A 1U rack power strip has a folded chassis that is open at the top and both ends. Design what closes it. Take x from the centre, y back from the panel's front face, z up from the chassis floor's underside, all in mm.

Requirements:
- The chassis reaches x ±218.3 at the ends and z 42.3 at the top. Its ears' backs are at y 1.5, its rear face at y 96.
- It offers M3 threads on top at x -200, 0 and 200, y 11 and 89, and in each end at y 24 and 85, z 7.
- The stock screw has a 90 degree undercut head, 5.4 across and 0.8 deep.
- The rack passes 450 between its posts. The unit above starts at z 44.45, and nothing may touch it.
- An M4 earth stud sits at x 184, y 72, on bare metal that must not rust.
- Mass 0.55 kg at most. Black, indoors.
- Volume: 5,000 a year, without dedicated dies.

Top and ends are one U of galvanised steel, punched and countersunk on a turret, folded twice and powder coated. That needs no special die, and the zinc protects the earth seat where paint is masked off.

The screw head sets the thickness. In 1.2 mm sheet its 0.8 mm countersink leaves a land of 0.4 mm; 1.0 mm sheet would leave only 0.2 mm. With flush heads the top lies at 43.65 mm, 0.8 mm below the next unit. The mass is about 0.46 kg.

Outside, the cover is 440 mm wide, which leaves 5 mm to each post. Inside, each end has 0.5 mm of play for paint and bending error, and the end screws spring in what remains. The 3.8 mm holes give an M3 screw 0.4 mm all round. The front edge starts at y 2, 0.5 mm behind the ears, and the free lower corners are rounded to 1.5 mm.

The part in CadQuery (millimetres):

```python
"""Cover."""

import cadquery as cq

HEIGHT = 44.45 - 0.8
BODY, DEPTH = 440, 96
T, COVER_T = 1.5, 1.2  # sheet of the tray, and of the cover
BEND_R = 1.2
COVER_Y = T + 0.5  # the cover's edge stays clear of the ears
CORNER_R = 1.5  # the cover's free corners
SCREW_HEAD = 5.4
SCREW_HOLE = 3.8
SCREW_XS, SCREW_FRONT_Y, SCREW_REAR_Y = (-200, 0, 200), 11, 89
END_SCREW_YS, END_SCREW_Z = (24, 85), 7  # the ears hide the front ones
STUD_D = 4
COVER_STUD = (184, 72)


def bent_block(width, height, radius):
    """Block as deep as the cover, with its two upper front-to-back edges rounded."""
    return (
        cq.Workplane("XY", origin=(0, COVER_Y, 0))
        .box(width, DEPTH - COVER_Y, height, centered=(True, False, False))
        .edges("|Y and >Z")
        .fillet(radius)
    )


top = cq.Workplane("XY", origin=(0, 0, HEIGHT))
right = cq.Workplane("YZ", origin=(BODY / 2, 0, 0))
left = cq.Workplane("ZY", origin=(-BODY / 2, 0, 0))

cover = (
    bent_block(BODY, HEIGHT, BEND_R + COVER_T)
    .cut(bent_block(BODY - 2 * COVER_T, HEIGHT - COVER_T, BEND_R))
    .edges("|X and <Z")
    .fillet(CORNER_R)
)
cover = (
    cover.copyWorkplane(top)
    .pushPoints([(x, y) for y in (SCREW_FRONT_Y, SCREW_REAR_Y) for x in SCREW_XS])
    .cskHole(SCREW_HOLE, SCREW_HEAD, 90, depth=COVER_T)
)
cover = (
    cover.copyWorkplane(right)
    .pushPoints([(y, END_SCREW_Z) for y in END_SCREW_YS])
    .cskHole(SCREW_HOLE, SCREW_HEAD, 90, depth=COVER_T)
)
cover = (
    cover.copyWorkplane(left)
    .pushPoints([(END_SCREW_Z, y) for y in END_SCREW_YS])
    .cskHole(SCREW_HOLE, SCREW_HEAD, 90, depth=COVER_T)
)
cover = cover.copyWorkplane(top).pushPoints([COVER_STUD]).hole(STUD_D, COVER_T)

result = cover
```
